Please design the seal between an electrical socket and the milled steel wall it is screwed to, on a grinding chuck under flood coolant. The joint has to reach IP67.

Taking the socket's axis as datum, its flange is 44.5 mm square with R4 corners. Four M3 screws stand on a 34.9 mm square, through 3.7 mm holes in the flange. The socket's back, 35.6 mm in diameter, enters a 36 mm bore in the wall. Before it is tightened, the seal may not reach into that bore, or the socket's back would catch it on the way in. Expect water-based coolant with some oil in it, and up to 60 °C. 40 a year.

Two flat faces and four screws call for a flat gasket. Nitrile rubber stands both oil and water-based coolant at 60 °C, and at 40 a year it is cut from sheet, with no mould.

The outline follows the flange, 44.5 mm square with R4 corners, so no edge is left to catch swarf. The opening is 36 mm, level with the bore. That leaves a sealing band of 4.25 mm at its narrowest, in the middle of each side, and 4.8 mm between the opening and each 3.7 mm screw hole.

The sheet is 1.5 mm thick. Tightened to 1.2 mm it is squeezed by 20%, enough to fill the milling marks. The rubber then bulges a little at the opening, and draws back when the screws are loosened.

CAD program (FreeCAD, mm):

```python
"""Gasket."""

import FreeCAD as App
import Part
from FreeCAD import Vector

SOCKET_FLANGE = 44.5
SOCKET_CORNER = 4
SOCKET_HOLES, SOCKET_HOLE = 34.9, 3.7
SOCKET_BORE = 36
GASKET_T = 1.5
SOCKET_SCREWS = [(x * SOCKET_HOLES / 2, y * SOCKET_HOLES / 2) for x in (-1, 1) for y in (-1, 1)]

gasket = Part.makeBox(SOCKET_FLANGE, SOCKET_FLANGE, GASKET_T,
                      Vector(-SOCKET_FLANGE / 2, -SOCKET_FLANGE / 2, 0))
corners = [e for e in gasket.Edges if abs(e.CenterOfMass.z - GASKET_T / 2) < 1e-6]
gasket = gasket.makeFillet(SOCKET_CORNER, corners)

holes = [Part.makeCylinder(SOCKET_BORE / 2, GASKET_T + 2, Vector(0, 0, -1))]
for x, y in SOCKET_SCREWS:
    holes.append(Part.makeCylinder(SOCKET_HOLE / 2, GASKET_T + 2, Vector(x, y, -1)))
gasket = gasket.cut(holes)

result = gasket
Part.show(result)
```
